A swinging bracket is driven on one side of a servo and needs a free-turning support on the other. This part joins the bracket to the bearing there. Heights are from the bearing's end nearest the case.

- Bearing: 5 × 8 × 2.5 mm, from 0 to 2.5. Its inner ring stands still, clamped by a 6 × 0.3 mm washer and a screw head 5 mm across and 1.8 high.
- Bracket arm: 2 mm sheet lying from 3 to 5, with an 8 mm wide open slot that centres on this part. Three M3 × 5 screws at 90° steps on a 14 mm circle hold it.
- The case has a fixed face at −0.5. Case screws that must stay reachable begin 9.7 mm from the axis.

The load is 80 N in any direction across the axis, and 46 N either way along it. 5,000 a year.

Everything here is round and must run true, so I turn it from 6061-T6, then drill and tap it.

The disc is 19 mm across, which leaves 0.2 mm to the nearest case screw and 1 mm of metal outside each thread. It is 3 mm thick: an M3 × 5 screw through 2 mm of sheet then ends flush with the back and cannot touch the case.

A 7.8 mm hub stands 1.5 mm above the disc and centres the bracket's 8 mm slot. It is lower than the sheet.

The bearing seat is 7.99 mm and 2.5 mm deep, a light press on the outer ring. That press alone resists a pull away from the case, so it needs a test. Beyond it the bore narrows to 6.2 mm. The ring rests on that 0.9 mm shoulder, while the bore clears the fixed washer by 0.1 mm all round.

There are four threads on the circle although three are used, so the disc fits in any quarter turn.

The part in CadQuery (millimetres):

```python
"""Idler disc."""

import cadquery as cq

LEAD_IN = 0.3
M3 = 3
BOLT_CIRCLE = 14  # the standard 25T servo disc: 4 x M3 on 14
DISC, DISC_THICK, HUB, HUB_HEIGHT = 19, 3, 7.8, 1.5
IDLER_OPENING = 6.2
IDLER_BEARING = (5, 8, 2.5)
SEAT_PRESS = 0.01
IDLER_SEAT = IDLER_BEARING[1] - SEAT_PRESS


def disc_blank():
    """The disc before its bore and bearing seat are cut; z = 0 is the side towards the case."""
    hub = (
        cq.Workplane("XY")
        .circle(HUB / 2)
        .extrude(DISC_THICK + HUB_HEIGHT)
        .faces(">Z")
        .edges()
        .chamfer(LEAD_IN)
    )
    return (
        cq.Workplane("XY")
        .circle(DISC / 2)
        .extrude(DISC_THICK)
        .edges("%CIRCLE")
        .chamfer(LEAD_IN)
        .union(hub)
        .faces(">Z")
        .workplane(origin=(0, 0, 0))
        .polarArray(BOLT_CIRCLE / 2, 0, 360, 4)
        .hole(M3)
    )


disc = (
    disc_blank()
    # Bearing seat
    .faces("<Z")
    .workplane(origin=(0, 0, 0))
    .cboreHole(IDLER_OPENING, IDLER_SEAT, IDLER_BEARING[2])
    .faces("<Z")
    .edges(cq.selectors.RadiusNthSelector(1))  # between the bolt holes and the rim
    .chamfer(LEAD_IN)
)

result = disc
```
